This part is the backbone of a solder wire feeder that hangs under a moving robot arm. Its datum is the shaft of a NEMA 17 stepper (22 mm pilot, M3 threads 31 mm square), with x toward the wire, y up and z forward from the motor's face. It hangs from a level plate at y = 33.65 mm, which has two 4.5 mm holes at x = ±18, z = 4 mm. On its front it carries a swinging lever on an M3 shoulder screw at (23, 14), and an inlet block with two M3 screws at (−6.5, 27) and (0, 27). Below, at y = −24 mm, an outlet block takes M3 screws at x = 5 and 21, z = 4 mm. The lever sweeps 0.1 mm in front of the face, over the edge of one of the motor's screws. The whole feeder weighs about 0.4 kg and sees 78 m/s² along x; 400 are needed yearly.

Everything in the feeder takes its place from this plate, so I mill it from 6061 flat bar. The holes in the edges are tapped in a jig.

It is 8 mm thick because it is held by its edge: an M4 thread there keeps 2 mm of metal on each side. The load is small. 0.4 kg at 78 m/s² is 31 N, and at 34 mm below the joint it pulls with about 29 N on one of two screws 36 mm apart.

The stepper's screws sit in 3.5 mm counterbores, so their 3 mm heads stay clear of the lever. A 22.1 mm bore with a lead-in centres the motor. The outline, 49 × 57.65 mm, just takes in the lever's pivot, the motor's holes and the two edge joints.

The model, in OpenSCAD:

```openscad
// Feeder plate.

$fn = 96;
eps = 0.01;

// Rotations that point a hole's +z into the material
UP = [0, 0, 0];
DOWN = [180, 0, 0];
PLUS_Y = [-90, 0, 0];
MINUS_Y = [90, 0, 0];

PITCH = [[3, 0.5], [4, 0.7]];
CLEAR = 3.4;               // M3
COUNTERBORE = [6.2, 3.5];  // M3: diameter, depth
LEAD_IN = 0.5;

BELLY_Z = 216;
FEEDER_Z = 170;
STEPPER_PILOT = 22;  // NEMA 17
STEPPER_PITCH = 31;
MOUNT_T = 6.35;
MOUNT_SPACER = 6;
MOUNT_Z = BELLY_Z - MOUNT_SPACER - MOUNT_T;
FEEDER_X = [-22, 27];
FEEDER_Y = [-24, MOUNT_Z - FEEDER_Z];
FEEDER_T = 8;
FEEDER_R = 1;
FEEDER_TOP_SCREWS = [-18, 18];
LEVER_PIVOT = [23, 14];
SPRING_Y = 27;
INLET_SCREWS = [[-6.5, SPRING_Y], [0, SPRING_Y]];
OUTLET_SCREWS = [5, 21];

// How deep the tapping drill goes under a blind thread.
function core_depth(size, depth) = depth + 2 * lookup(size, PITCH);

module sink(d, depth, through = false) {
    translate([0, 0, -eps])
        cylinder(d = d, h = depth + (through ? 2 : 1) * eps);
}

module tapped(size, depth, through = false) {
    sink(size, depth, through);
    if (!through)
        sink(size - lookup(size, PITCH), core_depth(size, depth));
}

module counterbored(depth) {
    sink(COUNTERBORE[0], COUNTERBORE[1]);
    sink(CLEAR, depth, through = true);
}

// A bored seat with a lead-in at its mouth.
module register(d, depth) {
    sink(d, depth, through = true);
    translate([0, 0, -eps])
        cylinder(r1 = d / 2 + LEAD_IN + eps, r2 = d / 2 - eps, h = LEAD_IN + 2 * eps);
}

module rounded(x, y, radius) {
    translate([x[0], y[0]])
        offset(r = radius) offset(delta = -radius)
            square([x[1] - x[0], y[1] - y[0]]);
}

module feeder_holes() {
    for (i = [-1, 1], j = [-1, 1])
        translate([i * STEPPER_PITCH / 2, j * STEPPER_PITCH / 2, FEEDER_T])
            rotate(DOWN) counterbored(FEEDER_T);

    for (p = concat([LEVER_PIVOT], INLET_SCREWS))
        translate([p[0], p[1], FEEDER_T])
            rotate(DOWN) tapped(3, FEEDER_T, through = true);

    for (x = FEEDER_TOP_SCREWS)
        translate([x, FEEDER_Y[1], FEEDER_T / 2])
            rotate(MINUS_Y) tapped(4, 11.5);

    for (x = OUTLET_SCREWS)
        translate([x, FEEDER_Y[0], FEEDER_T / 2])
            rotate(PLUS_Y) tapped(3, 7);
}

difference() {
    linear_extrude(FEEDER_T) rounded(FEEDER_X, FEEDER_Y, FEEDER_R);
    rotate(UP) register(STEPPER_PILOT + 0.1, FEEDER_T);  // NEMA 17 pilot
    feeder_holes();
}
```
